Inside an oxygen flow controller, this piece holds 37 tubes, 1 mm in diameter and 35 long, packed as a hexagon with their upstream ends at z = 8 mm, and hands a small share of the gas to a sensor; z runs downstream from the piece's upstream face. The body's bore is 12.9 mm to z = 9.1, 12 to a shoulder at z = 16 and 9.6 beyond, the sensor's take-off port opens into it at z = 2.8 and the return port at z = 20.8, and between them gas may pass only through tubes and sensor, for which a 9.5 x 1.5 O-ring is stocked. The piece sees 1 MPa all round but only a few hundred pascals across it, at 5 to 50 °C, must come out upstream at overhaul, and is needed 2,000 times a year.

With almost no load, the shape follows the gas. The holder is turned from 316L, which suits oxygen and brazing.

A chamber 9 mm wide and 8 deep collects the gas ahead of the tubes. A 1.5 mm cross hole at z = 6.5 leads the sensor's share into the gap round the 11.9 mm body, which the take-off port meets. A 12.8 mm collar centres the upstream end. The body's far end rests on the shoulder at z = 16.

The O-ring groove is 9.7 mm in diameter, for 23% squeeze. It starts at z = 12, behind the chamber, where 1.2 mm of wall remains; over the chamber it would be 0.35 mm. The 8.8 mm tail leaves a 0.4 mm gap for the returning gas.

The hexagon is broached right through at 6.35 mm across flats, for a bundle of 6.2 mm. An M10 x 1 thread in the mouth takes a puller.

CAD program (FreeCAD, mm):

```python
"""Bypass holder."""

import math

import FreeCAD as App
import Part
from FreeCAD import Vector

M10_FINE = (10, 1, 9)
EDGE = 0.3
GLAND_15 = 1.15
GROOVE_15 = 2
SEAL_BORE = 12
SAMPLE_D = 1.5
BUNDLE_AF = 6.35
HOLDER_D = 12.8
HOLDER_COLLAR = 1.5
HOLDER_HEAD = 16
HOLDER_L = 26
HOLDER_TAIL_D = 8.8
CHAMBER_DEPTH, PULLER_TAP, SAMPLE_Z = 8, 4, 6.5
HOLDER_GROOVE_D, HOLDER_GROOVE_Z = SEAL_BORE - 2 * GLAND_15, 12
HOLDER = [(HOLDER_D, 0), (HOLDER_D, HOLDER_COLLAR), (SEAL_BORE - 0.1, HOLDER_COLLAR), (SEAL_BORE - 0.1, HOLDER_HEAD - EDGE),
          (SEAL_BORE - 0.7, HOLDER_HEAD), (HOLDER_TAIL_D, HOLDER_HEAD), (HOLDER_TAIL_D, HOLDER_L)]


def half_section(outline, bore=0):
    """The face between an outline and its bore, to be revolved about z."""
    points = [(bore, outline[0][1]), *outline, (bore, outline[-1][1])]
    points.append(points[0])
    return Part.Face(Part.makePolygon([Vector(d / 2, 0, z) for d, z in points]))


def ring(outer, bore, height):
    return Part.makeCylinder(outer / 2, height).cut(Part.makeCylinder(bore / 2, height))


holder = half_section(HOLDER).revolve(Vector(0, 0, 0), Vector(0, 0, 1), 360)
groove = ring(HOLDER_D, HOLDER_GROOVE_D, GROOVE_15).translated(Vector(0, 0, HOLDER_GROOVE_Z))
holder = holder.cut(groove)
holder = holder.cut(Part.makeCylinder(M10_FINE[2] / 2, CHAMBER_DEPTH))
holder = holder.cut(Part.makeCylinder(M10_FINE[0] / 2, PULLER_TAP))

corner_r = BUNDLE_AF / 2 / math.cos(math.pi / 6)
corners = [Vector(corner_r * math.cos(i * math.pi / 3), corner_r * math.sin(i * math.pi / 3), 0) for i in range(6)]
hexagon = Part.Face(Part.makePolygon(corners + [corners[0]]))
holder = holder.cut(hexagon.extrude(Vector(0, 0, HOLDER_L)))

# the sensor's share gathers behind the collar
holder = holder.cut(Part.makeCylinder(SAMPLE_D / 2, HOLDER_D, Vector(-HOLDER_D / 2, 0, SAMPLE_Z), Vector(1, 0, 0)))

result = holder.removeSplitter()
Part.show(result)
```
